Closing piece for the strain wave gear in a robot's wrist; it also carries the outer bearing of the input shaft. It can be seen through a clear pane. Datum: outer face of the fixed gear ring, z outward.

- Gear ring Ø50 in a Ø50 recess, whose rim stands at z = 1.
- Twelve M3 screws on a 44 mm circle, in four groups at 0 and ±17°.
- The thin gear cup, about Ø35.5, ends level with the ring and must not rub.
- Turning hub Ø14.6, up to z = 4.
- Bearing 6 × 10 × 3, sealed on both sides, with an Ø11.2 × 0.6 flange on its inner side; flange face at z = 4.2.
- Pulley from z = 2.7 outward, with an Ø21 recess up to z = 7.7. Belt centre at z = 6, peak working pull 26 N.
- Grease inside, room air outside.
- Make 1,000 yearly.

The pulley leaves little height, so the cover is a thin disc with a boss that stands inside the pulley's recess. The boss is Ø19 and ends at z = 7.2, with 1 mm of room round it and 0.5 mm above it. This puts the bearing between z = 4.2 and 7.2, almost in line with the belt, so the pull hardly tips the shaft.

The disc is 2 mm thick and 49.99 mm in diameter. Its lowest millimetre sits in the gear ring's recess and centres it. A relief of Ø37 × 0.5 mm keeps it off the gear cup, and a 15.6 mm bore clears the hub. The bearing's flange rests on an inner step, so shaft thrust cannot push the bearing out.

It is turned from 303 stainless bar in one chucking, which keeps rim and bearing seat true to each other. Stainless needs no coating where people can see it. The twelve holes are drilled in a jig.

CAD program (CadQuery, mm):

```python
"""J5 cover. The brief's z = 0 lies at z = 42.5 here, the same way up; the four groups of screws are turned by -9 degrees, in line with the belt."""

import math
import cadquery as cq

CLEARANCE = {3: 3.4}
BELT_PITCH = 3
WRIST_TEETH = 30
WRIST_BELT = 115
WRIST_MOTOR_Z = -20
CUP_SET = dict(od=50, width=6, pcd=44, hub=14.6, hub_h=4, seat=36.5)
J5_COVER = dict(thick=2, boss=19, relief=(37, 0.5))
SHAFT_BEARING = (6, 10, 3)
SHAFT_BEARING_FLANGE = (11.2, 0.6)
SHIM = (7.5, 0.2)
SLIP = 0.01
LEAD = 0.3


def polar(r, angle):
    return r * math.cos(math.radians(angle)), r * math.sin(math.radians(angle))


WRIST_CENTRE_DISTANCE = (WRIST_BELT - WRIST_TEETH) * BELT_PITCH / 2
WRIST_BELT_ANGLE = math.degrees(math.asin(WRIST_MOTOR_Z / WRIST_CENTRE_DISTANCE))
J5_SCREWS = [polar(CUP_SET["pcd"] / 2, WRIST_BELT_ANGLE + 90 * group + step) for group in range(4) for step in (-17, 0, 17)]

SPLINE_TOP = CUP_SET["seat"] + CUP_SET["width"]
GENERATOR_TOP = SPLINE_TOP + CUP_SET["hub_h"]
J5_COVER_FACE = SPLINE_TOP + J5_COVER["thick"]
OUTER_BEARING = GENERATOR_TOP + SHIM[1]
J5_COVER_STEP, J5_COVER_TOP = OUTER_BEARING + SHAFT_BEARING_FLANGE[1], OUTER_BEARING + SHAFT_BEARING[2]
RELIEF_TOP = SPLINE_TOP + J5_COVER["relief"][1]

rim_r = (CUP_SET["od"] - SLIP) / 2
boss_r = J5_COVER["boss"] / 2
relief_r = J5_COVER["relief"][0] / 2
hub_r = (CUP_SET["hub"] + 1) / 2
bearing_r = (SHAFT_BEARING[1] - SLIP) / 2

# (radius, z), with a chamfer on every outside corner
outer = [
    (rim_r - LEAD, SPLINE_TOP),
    (rim_r, SPLINE_TOP + LEAD),
    (rim_r, J5_COVER_FACE - LEAD),
    (rim_r - LEAD, J5_COVER_FACE),
    (boss_r, J5_COVER_FACE),
    (boss_r, J5_COVER_TOP - LEAD),
    (boss_r - LEAD, J5_COVER_TOP),
]
# the bore has no chamfer at the high end, that is cut off the bar
inner = [
    (relief_r + LEAD, SPLINE_TOP),
    (relief_r, SPLINE_TOP + LEAD),
    (relief_r, RELIEF_TOP),
    (hub_r + LEAD, RELIEF_TOP),
    (hub_r, RELIEF_TOP + LEAD),
    (hub_r, J5_COVER_STEP),
    (bearing_r + LEAD, J5_COVER_STEP),
    (bearing_r, J5_COVER_STEP + LEAD),
    (bearing_r, J5_COVER_TOP),
]

result = (
    cq.Workplane("XZ")
    .polyline(outer + inner[::-1])
    .close()
    .revolve(360, (0, 0, 0), (0, 1, 0))
    # Screws
    .copyWorkplane(cq.Workplane("XY", origin=(0, 0, J5_COVER_FACE)))
    .pushPoints(J5_SCREWS)
    .hole(CLEARANCE[3])
)
```
